A drone's wrist bends, then rolls, and this housing links the two motions. Distances run forward from the bend axis, along the roll axis. A bracket's flat web, 68 mm round, faces forward at 24.5 mm and carries the housing. A roll servo, 24.7 mm wide, lies from 25 to 55.5 mm and reaches 31.5 mm below the axis. It rides on its own output and needs holding only against 4.9 N m of torque. The outer ring of a 20 × 36 × 8 mm crossed roller bearing lies from 70 to 78 mm, and a plate must clamp it from the front. The turning hand begins at 83 mm. The wrist bends 60° each way over a forearm end 51 mm wide and 47 mm high, which starts 19 mm behind the axis. The bracket joint carries 14 N m for a moment. Ten are needed a year.

Bracket, servo and bearing can share one shell, so the cuff is a 73 mm drum with a 2 mm wall, powder printed in PA12. Printing can't hold a bearing fit, so the 36 mm seat is bored afterwards. It is 7.8 mm deep, and the ring stands 0.2 mm proud for its plate to clamp. A seat printed at this finished size would leave nothing to bore, so the program draws it as printed, 35 mm across and 7.3 mm deep. That leaves 0.5 mm to bore off its wall and floor.

Four inner ribs carry inserts for the bracket's M3 screws, 46 mm apart in height. The 14 N m then pulls 14/0.046 = 304 N on a pair, or 152 N on each insert.

A fork embraces the servo's tail with 0.3 mm of play. It takes the torque about 23 mm off the axis, as 213 N, and leaves the servo free to follow its output.

The rear rim starts 13 mm ahead of the bend axis, which clears the forearm at full bend. The front rim ends at 82 mm, 1 mm short of the turning hand.

CAD program (build123d, mm):

```python
"""Cuff."""

import math
from build123d import *

LEAD_IN = 0.6
BRACKET_T = 2.5
WEB_X = 22
WEB_FACE = WEB_X + BRACKET_T
CUFF_SCREWS = [(y, z) for y in (18, -18) for z in (23, -23)]
CUFF_FROM, CUFF_TO, CUFF_D, CUFF_WALL = 13, 82, 73, 2
ROLL_W = 24.7
ROLL_T = 30.5
ROLL_FLOAT, ROLL_PLAY, ROLL_FORK = 0.5, 0.3, (-27, -19)  # the roll servo rides on its hub; a fork in the cuff takes only its torque
ROLL_FROM = WEB_FACE + ROLL_FLOAT
ROLLER_X = 70
ROLLER_OD = 36
ROLLER_B = 8
ROLLER_FACE = ROLLER_X + ROLLER_B
ROLLER_NIP = 0.2  # the split outer ring stands this far out of its seat, so that the retainer clamps it; its screws take 0.15 N m
CUFF_FACE = ROLLER_FACE - ROLLER_NIP
SEAT_STOCK = 0.5  # printed on the seat's wall and floor, and bored off afterwards
RETAINER_D = 52
RETAINER_BORE = 30
RETAINER_PCD = 44
X = Vector(1, 0, 0)
CUT = Mode.SUBTRACT


def rod(d, start, end, mode=Mode.ADD):
    """A cylinder from one point to another."""
    way = Vector(end) - Vector(start)
    add(Solid.make_cylinder(d / 2, way.length, Plane(Vector(start), z_dir=way)), mode=mode)


def bore(d, mouth, floor, lead=0.0):
    """A round hole, with a lead-in chamfer at its mouth."""
    rod(d, mouth, floor, CUT)
    if lead:
        add(Solid.make_cone(d / 2 + lead, d / 2, lead, Plane(Vector(mouth), z_dir=Vector(floor) - Vector(mouth))), mode=CUT)


def turned(points, axis=Axis.Z, mode=Mode.ADD):
    """An outline of (radius, z), or of (x, radius) about x, revolved."""
    with BuildSketch(Plane.XZ) as outline:
        Polygon(*points, align=None)
    revolve(outline.sketch, axis=axis, mode=mode)


def ring_of(count, d, start=0):
    """Evenly spaced points on a circle."""
    return [(d / 2 * math.cos(math.radians(start + 360 * k / count)), d / 2 * math.sin(math.radians(start + 360 * k / count))) for k in range(count)]


RETAINER_SCREWS = ring_of(4, RETAINER_PCD)

r, inner, lip = CUFF_D / 2, CUFF_D / 2 - CUFF_WALL, ROLLER_X - 3
with BuildPart() as p:
    turned([(CUFF_FROM, inner + LEAD_IN), (CUFF_FROM, r - 0.3), (CUFF_FROM + 0.3, r), (CUFF_TO - 1.5, r), (CUFF_TO, r - 1.5), (CUFF_TO, inner - 3), (CUFF_FACE, inner - 3), (CUFF_FACE, RETAINER_BORE / 2),
            (lip, RETAINER_BORE / 2), (lip, RETAINER_D / 2), (CUFF_FACE - 3, RETAINER_D / 2 + 2), (CUFF_FACE - 3, inner), (CUFF_FROM + LEAD_IN, inner)], Axis.X)
    with BuildSketch(Plane.YZ.offset(WEB_FACE)):
        for y, z in CUFF_SCREWS:
            SlotCenterPoint((Vector(y, z) * 1.045), (y, z), 8)  # ribs that the bracket is screwed to
    extrude(amount=CUFF_FACE - WEB_FACE - 1)
    jaw, rib = (ROLL_W + ROLL_PLAY) / 2, CUFF_SCREWS[0][0]
    with BuildSketch(Plane.XY.offset(ROLL_FORK[0])):  # the fork for the roll servo's tail
        Polygon((WEB_FACE, jaw + 1), (WEB_FACE + 2, jaw), (ROLL_FROM + ROLL_T, jaw), (ROLL_FROM + ROLL_T, rib), (WEB_FACE, rib), align=None)
        mirror(about=Plane.XZ)
    extrude(amount=ROLL_FORK[1] - ROLL_FORK[0])
    bore(ROLLER_OD - 2 * SEAT_STOCK, X * CUFF_FACE, X * (ROLLER_X + SEAT_STOCK), LEAD_IN + SEAT_STOCK)  # as printed; then bored to 36 H7, 7.8 deep, which leaves LEAD_IN at its mouth
    for y, z in CUFF_SCREWS:
        bore(4, (WEB_FACE, y, z), (WEB_FACE + 7.5, y, z))
    for y, z in RETAINER_SCREWS:
        bore(4, (CUFF_FACE, y, z), (CUFF_FACE - 6, y, z))

result = p.part
```
